An air cylinder on our milling head has a loose barrel between two plates. Four rods at its corners must hold the stack closed against 6 bar in a 120 mm bore, for 500,000 strokes.

Start from the rear face of the front plate. That plate is ductile iron, with M8 threads 14 mm deep. The barrel behind it is 185 mm long, followed by an 18 mm thick rear plate with 9 mm clearance holes. M8 nuts, 6.8 mm high, go on from behind, where there is ample room.

The rods lie 79 mm from the cylinder's axis; the barrel's outside radius is 63.5 mm. They are exposed to the workshop and to some coolant. The order is for 1,200 rods a year, enough for 300 units.

Air pushes the plates apart with 0.6 x 11,310 = 6.8 kN, or 1.7 kN per rod. An M8 thread has 36.6 mm², so the air adds at most 46 MPa. C45 will do without heat treatment, and zinc keeps off rust.

Stock rod of 7.94 mm is within the usual tolerance for the outside of an M8 thread. It can be sawn to length and threaded at both ends with no turning in between, which keeps 1,200 a year cheap. It also slips through the 9 mm holes.

Each rod is 225 mm long: 12 mm in the front plate, 185 mm along the barrel, 18 mm through the rear plate, 6.8 mm of nut and 3.2 mm over. Twelve millimetres is one and a half diameters of thread, and ends short of the tapped depth.

The front thread is 15 mm long. The rear one is 18 mm and starts inside the rear plate's hole, so the nut can run right down to the plate.

The part in OpenSCAD (millimetres):

```openscad
// Air tie rod. Z = 0 is its front end, 12 mm deep in the front plate; Z runs to the rear.

$fn = 96;

AIR_ROD_D = 7.938;
AIR_ROD_L = 225;
AIR_ROD_CHAMFER = 0.8;

// A turned rod with both ends chamfered.
module rod(d, l, chamfer) {
    r = d / 2;
    rotate_extrude()
        polygon([
            [0, 0],
            [r - chamfer, 0],
            [r, chamfer],
            [r, l - chamfer],
            [r - chamfer, l],
            [0, l]
        ]);
}

rod(AIR_ROD_D, AIR_ROD_L, AIR_ROD_CHAMFER);
```
